A shaker's tray rides on four rubber mounts. Each mount needs a stand that brings it to height.

- Below: a steel base plate. An M5 screw comes up through it and reaches 8.8 mm above its top face.
- Above: the mount's hexagonal steel end, 18 mm across flats, with an M4 stud 10 mm long pointing down. Its seat is 59.8 mm above the plate, on the same axis.

The mount is 25 mm high and is sheared by 1.6 mm in a circle, up to 1500 times a minute. That puts 22 N on the stand, acting halfway up the mount. Any give at the top lets the tray twist more easily, so keep it under 0.03 mm. Liquid may drip down it. The assembler has a spanner on the mount's hexagon and a screwdriver below. We use 4,000 a year.

Stiffness sets the diameter. A 16 mm aluminium bar, 59.8 mm long, gives about 0.01 mm at the top under 22 N; a 10 mm bar would give over six times that, past the limit. Stress hardly matters: 22 x (59.8 + 12.5) = 1,600 N mm at the foot is 4 MPa.

The foot must not rock on the plate either. Against 1,600 N mm, a face about 15 mm across needs some 850 N of clamping to stay closed, which an M5 screw gives easily.

So the part is a sawn length of 6061 bar, faced and turned, and the bare aluminium stands drips. The lower end is tapped M5 and the upper M4, both 12 mm deep in 15 mm holes, so neither screw nor stud can bottom. Both ends have a 0.5 mm chamfer. It needs no spanner flats: the mount is screwed in first, and its hexagon holds the pair while the M5 screw is tightened.

The part in CadQuery (millimetres):

```python
"""Pillar."""

import cadquery as cq

CHASSIS_T = 1.2
BASE_Z = 12
FLOOR_Z = BASE_Z + CHASSIS_T
TRAY_Z = 104
BALLAST_T = 6
BALLAST_Z = FLOOR_Z + BALLAST_T
MOUNT_H = 25
PILLAR_D, PILLAR_H = 16, TRAY_Z - MOUNT_H - BALLAST_Z
PILLAR_TAPS = [(5, 0.8, 12, 15), (4, 0.7, 12, 15)]  # below and above: thread, pitch, tapped and drilled depth

pillar = cq.Workplane("XY").circle(PILLAR_D / 2).extrude(PILLAR_H).edges("%CIRCLE").chamfer(0.5)
for end, (d, pitch, tapped, drilled) in zip(("<Z", ">Z"), PILLAR_TAPS):
    pillar = pillar.faces(end).workplane().cboreHole(d - pitch, d, tapped, drilled)

result = pillar
```
